**Cable tray on the deck of a robot gantry, right-hand length**

- It lies on a steel flange, to which it is welded. There are 311 mm between the railing posts in front and the deck plates behind.
- Length: 2,284 mm, from the joint with the next tray to a cable duct.
- It holds up to six lines side by side: one 36 mm hose, two cables of 18 mm, two of 9 mm, and a 12 mm gas hose. Gas enters at the duct end. The cell's supply cables come in there too, out of the duct; their sizes are not given here.
- Distances from the joint end: one 18 and one 9 mm cable leave through the front at about 244 mm; the hose, one 18 and one 9 mm cable leave through the rear at about 579 mm.
- A lid covers the top, with edges reaching 18 mm down the sides. Rubber edging reaches 5 mm round every opening.
- Spatter, dust, boots. 60 a year.

The lines take 36 + 2 × 18 + 2 × 9 + 12 = 102 mm side by side. A tray 200 mm wide outside gives 196 mm. That leaves 94 mm for the supply cables and for lines that cross over to their exits, and it fits easily on the flange.

I fold it from 2 mm DC01 as a plain channel, open at both ends for the neighbouring tray and the duct. This soft sheet bends and welds well, and steel stands up to spatter.

Each exit is a window of 120 × 64 mm with 10 mm corners. The rear one must pass the hose and both cables with gaps between them. The windows are centred 55 mm above the tray's underside and end at 87 mm. With walls 118 mm high, 31 mm of metal stays above each window: room for the edging, and for the lid's 18 mm. Laser cutting makes the windows in the flat blank before folding.

CAD program (FreeCAD, mm):

```python
"""Right tray. The solid's y starts at the joint end, and its +x side is the front.
The outlets' x counts along the gantry from its middle, where the joint end lies at -54."""

import FreeCAD as App
import Part
from FreeCAD import Vector

DUCT_X = (-2400, 2290)
TRAY_W, TRAY_H, TRAY_T, TRAY_L, TRAY_WINDOW, TRAY_WINDOW_Z = 200, 118, 2, 2284, (120, 64, 10), 55
TRAY_X = [sum(DUCT_X) / 2 + side * (TRAY_L / 2 + 1) for side in (-1, 1)]
FRONT_OUTLET_X, REAR_OUTLET_X, HOSE_OUTLET_X = 190, 525, -1060  # the last two are in the rear wall, the very last in the other tray's
TRAY_OUTLETS = [[(1, HOSE_OUTLET_X)], [(-1, FRONT_OUTLET_X), (1, REAR_OUTLET_X)]]  # of each length: side, x


def rounded_block(width, height, radius, length, z):
    """A block along y from the level z up, with its two long lower edges rounded."""
    block = Part.makeBox(width, length, height, Vector(-width / 2, 0, z))
    edges = [e for e in block.Edges
             if abs(e.CenterOfMass.z - z) < 1e-3 and abs(e.CenterOfMass.y - length / 2) < 1e-3]
    return block.makeFillet(radius, edges)


def folded(width, height, t, length):
    """A folded channel: its web lies on z = 0, x runs across it and y along it."""
    outside = rounded_block(width, height, 2 * t + 1, length, 0)
    inside = rounded_block(width - 2 * t, height, t + 1, length, t)
    return outside.cut(inside)


def window(x, y, z):
    """A cutter for a window with rounded corners in a side wall, centred on the point."""
    w, h, r = TRAY_WINDOW
    depth = 4 * TRAY_T
    block = Part.makeBox(depth, w, h, Vector(x - depth / 2, y - w / 2, z - h / 2))
    return block.makeFillet(r, [e for e in block.Edges if abs(e.CenterOfMass.x - x) < 1e-3])


k = 1

length = folded(TRAY_W, TRAY_H, TRAY_T, TRAY_L)
for side, x in TRAY_OUTLETS[k]:
    length = length.cut(window(-side * TRAY_W / 2, x - TRAY_X[k] + TRAY_L / 2, TRAY_WINDOW_Z))

result = length
Part.show(result)
```
